The carriage of a measuring machine sits over its beam like a saddle. This part closes it underneath, and carries two air pads that press up against the beam.

- Datum: beam underside z 0, beam front edge y 0, carriage middle x 0.
- Carriage seat: z -18, with four M6 threads at y -18, x ±35 and ±105. Its wall reaches back to y -9.
- Pads: at x ±114, y 23, each on an M10 x 1 ball-ended screw set from below. Up to 387 N each; their air film is about 7 µm.
- Scale reader: seat at z -27.5, two M3 screws from below at x -40.5 ± 9, y 96.
- A plastic cowl is screwed to both ends with M4, at y 8, z -26. Its inner faces are at x -152.5 and 146.5 there, and spread 3° toward the back.
- Ram guide: bolted to the carriage's front face after this part is in. Its flat back is at y -28, from x -100.5 to 19.5, and reaches down past this part to z -87.
- Quantity: 200 a year.

The pads stand 32 mm behind the carriage's wall, so the plate works as a short shelf, and its bend adds to the film's give. At 16 mm thick, taking a 60 mm strip behind each pad, it bends 387 x 32³/(3 x 69,000 x 20,480) = 3 µm. At 8 mm it would bend eight times as much, three times the film. The 16 mm also gives each adjuster a long thread.

One piece of 6061 plate, milled, holds every seat in one relation. The M6 heads are sunk 7 mm.

A tail 40 mm wide runs back to y 106 for the reader. Its last 24 mm are milled down to the reader's seat, which leaves 6.5 mm, ample for so light a part. The inner corners of the tail have an 11 mm radius.

The ends follow the cowl's 3° lean, so its walls lie flat against them.

The front edge is at y -27, 1 mm behind the ram guide's back. The M6 holes have 0.3 mm of play to each side, so an edge level with the guide, at y -28, could stand proud by that much and hold the guide off its seat on the carriage. With the play all taken up toward the guide, 0.7 mm of the gap is left.

CAD program (build123d, mm):

```python
"""Gib. It closes the carriage under the beam, and its tail carries the X reader.

Here x 0 is the ram's axis, 40.5 mm left of the carriage's middle; y 0 and z 0 are the beam's front edge and underside.
"""

import math
from typing import NamedTuple
from build123d import *

UP, DOWN, RIGHT, LEFT, BACK, FRONT = (Vector(v) for v in ((0, 0, 1), (0, 0, -1), (1, 0, 0), (-1, 0, 0), (0, 1, 0), (0, -1, 0)))
CUT = Mode.SUBTRACT
COARSE = {3: 0.5, 4: 0.7, 5: 0.8, 6: 1, 8: 1.25, 10: 1.5, 12: 1.75, 16: 2, 20: 2.5}
CLEARANCE = {3: 3.4, 4: 4.5, 5: 5.5, 6: 6.6, 8: 9}
COUNTERBORE = {3: 6.5, 4: 8, 5: 10, 6: 11, 8: 15}
REAM_RUN_OUT = 1.6  # the drill goes so much deeper than the reamer


class Holes(NamedTuple):
    """A pattern of like holes: their mouths, the way they open, and their finished size."""

    spots: list
    out: Vector
    d: float
    depth: float
    kind: str = "drill"  # drill, tap or ream
    blind: bool = False
    sink: tuple = ()  # counterbore or spot face over the mouth: diameter, height
    fine: float = 0

    @property
    def pitch(self):
        return self.fine or COARSE[self.d]

    def seats(self, lift=0, frame=Location()):
        """A place over each mouth, with z pointing out of the hole."""
        return [frame * Plane(Vector(spot) + self.out * lift, z_dir=self.out).location for spot in self.spots]

    def moved(self, frame):
        """The same holes, in the coordinates in which this piece stands at frame."""
        return self._replace(spots=[point(frame, spot) for spot in self.spots], out=way(frame, self.out))

    def clear(self, thick, sunk=0):
        """The holes for these screws in a piece of that thickness, with the heads sunk so deep."""
        sink = (COUNTERBORE[self.d], sunk) if sunk else ()
        return Holes([Vector(spot) + self.out * (thick - sunk) for spot in self.spots], self.out, CLEARANCE[self.d], thick - sunk, sink=sink)

    def facing(self, d, depth, kind="tap", blind=True):
        """The holes in the piece that lies against these mouths."""
        return Holes(self.spots, -self.out, d, depth, kind, blind)

    def first(self):
        return self._replace(spots=self.spots[:1])


def tapped(spots, out, d, depth, blind=True, **more):
    return Holes(spots, out, d, depth, "tap", blind, **more)


def point(frame, spot):
    return (frame * Pos(Vector(spot))).position


def way(frame, direction):
    return point(frame, direction) - frame.position


def between(piece_frame, other_frame):
    """Where the first frame stands, seen from the second."""
    return other_frame.inverse() * piece_frame


def axes(origin, x, z):
    return Plane(Vector(origin), x_dir=x, z_dir=z).location


TABLE_Z = 800
BEAM_Y = 482
BEAM_RISE = 750
RAM_X = 570
RAM_AHEAD = 88
TABLE = Pos(0, 0, TABLE_Z)  # front left corner of the work surface
BEAM = TABLE * Pos(0, BEAM_Y, BEAM_RISE)  # lower front edge of the beam
CARRIAGE = BEAM * Pos(RAM_X, 0, 0)
TOWER = CARRIAGE * Pos(0, -RAM_AHEAD, 0)  # on the ram's axis
COVER = 3
DRAFT = 3
NOSE_DRAFT = 1.2
LEAN, NOSE_LEAN = (math.tan(math.radians(draft)) for draft in (DRAFT, NOSE_DRAFT))
EASE = 0.2  # a formed cover's play at its rim, and round what it slips over
INSIDE = COVER + EASE
PAD_GAP = 17.5
ADJUSTER_D = 10
FINE = 1
READER_PITCH = 18
READER_HOLES = tapped([(x, 0, PAD_GAP) for x in (-READER_PITCH / 2, READER_PITCH / 2)], UP, 3, 8)
SCALE_BAR_T = 10
SADDLE_MID = 40.5
SADDLE_FACE = -28
SADDLE_BOTTOM = -18
PAD_X = (SADDLE_MID - 114, SADDLE_MID + 114)
UNDER_TRACKS = [Vector(x, 23, 0) for x in PAD_X]
GIB_T, GIB_Y, GIB_TAIL = 16, (SADDLE_FACE + 1, 48), (-20, 20, 106)  # the front edge stays 1 clear of the ram guide's back
GIB_BOLTS = tapped([(SADDLE_MID + x, -18, SADDLE_BOTTOM) for x in (-105, -35, 35, 105)], DOWN, 6, 14)
GIB_ADJUSTERS = tapped([track + UP * (SADDLE_BOTTOM - GIB_T) for track in UNDER_TRACKS], DOWN, ADJUSTER_D, GIB_T, False, fine=FINE)
X_SCALE_Y = 96
X_READER = CARRIAGE * axes((0, X_SCALE_Y, -SCALE_BAR_T), RIGHT, DOWN)
READER_SEAT = -SCALE_BAR_T - PAD_GAP
COWL_X = (-115, 190)
COWL_SCREW_Y = 96
COWL_FLANKS = [Plane((x, COWL_SCREW_Y, 0), x_dir=(side * LEAN, 1, 0), z_dir=(1, -side * LEAN, 0)) for x, side in zip(COWL_X, (-1, 1))]
COWL_HOLES = [tapped([flank.origin - flank.z_dir * side * INSIDE + UP * (SADDLE_BOTTOM - GIB_T / 2)], flank.z_dir * side, 4, 9).moved(between(TOWER, CARRIAGE)) for flank, side in zip(COWL_FLANKS, (-1, 1))]
GIB_HOLES = [GIB_BOLTS.clear(GIB_T, 7), GIB_ADJUSTERS, *COWL_HOLES, READER_HOLES.moved(between(X_READER, CARRIAGE)).clear(READER_SEAT - SADDLE_BOTTOM + GIB_T)]


def hole_cutter(d, depth, pitch, blind, sink):
    r, core = d / 2, (d - pitch) / 2
    mouth = [(0, sink[1]), (sink[0] / 2, sink[1]), (sink[0] / 2, 0), (r, 0)] if sink else [(0, 0.3), (r, 0.3)]
    run_out = [(r, -depth), (core, -depth), (core, -depth - 3 * pitch)] if pitch else [(r, -depth)]
    end = [*run_out, (0, run_out[-1][1] - core * math.tan(math.radians(31)))] if blind else [(r, -depth - 0.3), (0, -depth - 0.3)]
    with BuildPart() as cutter:
        turned(*mouth, *end)
    return cutter.part


def drill(*patterns):
    for holes in patterns:
        depth = holes.depth + REAM_RUN_OUT * (holes.kind == "ream" and holes.blind)
        cutter = hole_cutter(holes.d, depth, holes.pitch if holes.kind == "tap" else 0, holes.blind, holes.sink)
        with Locations(*holes.seats()):
            add(cutter, mode=CUT)


def outline(plane, corners, radius=0, inset=0):
    """A polygon with one radius, or one for each corner."""
    radii = radius if isinstance(radius, (list, tuple)) else [radius] * len(corners)
    area = sum(a[0] * b[1] - b[0] * a[1] for a, b in zip(corners, [*corners[1:], corners[0]]))
    with BuildSketch(plane) as sketch:
        Polygon(*(corners if area > 0 else corners[::-1]), align=None)
        for r in sorted(set(radii) - {0}):
            fillet([sketch.vertices().sort_by_distance((*corner, 0))[0] for corner, own in zip(corners, radii) if own == r], r)
        if inset:
            offset(amount=-inset)
    return sketch.sketch


def turned(*profile, mode=Mode.ADD):
    revolve(outline(Plane.XZ, profile), Axis.Z, mode=mode)


def block(x, y, z, mode=Mode.ADD):
    with Locations((min(x), min(y), min(z))):
        Box(abs(x[1] - x[0]), abs(y[1] - y[0]), abs(z[1] - z[0]), align=Align.MIN, mode=mode)


(y0, y1), (t0, t1, end) = GIB_Y, GIB_TAIL
left, right = ([(x - side * (INSIDE - LEAN * (y + RAM_AHEAD - COWL_SCREW_Y)), y) for y in GIB_Y] for x, side in zip(COWL_X, (-1, 1)))
with BuildPart() as gib:
    extrude(outline(Plane.XY.offset(SADDLE_BOTTOM), [left[0], *right, (t1, y1), (t1, end), (t0, end), (t0, y1), left[1]], [5, 5, 5, 11, 5, 5, 11, 5]), GIB_T, dir=DOWN)
    block((t0 - 20, t1 + 20), (end - 24, end), (READER_SEAT, SADDLE_BOTTOM), CUT)
    drill(*GIB_HOLES)

result = gib.part
```
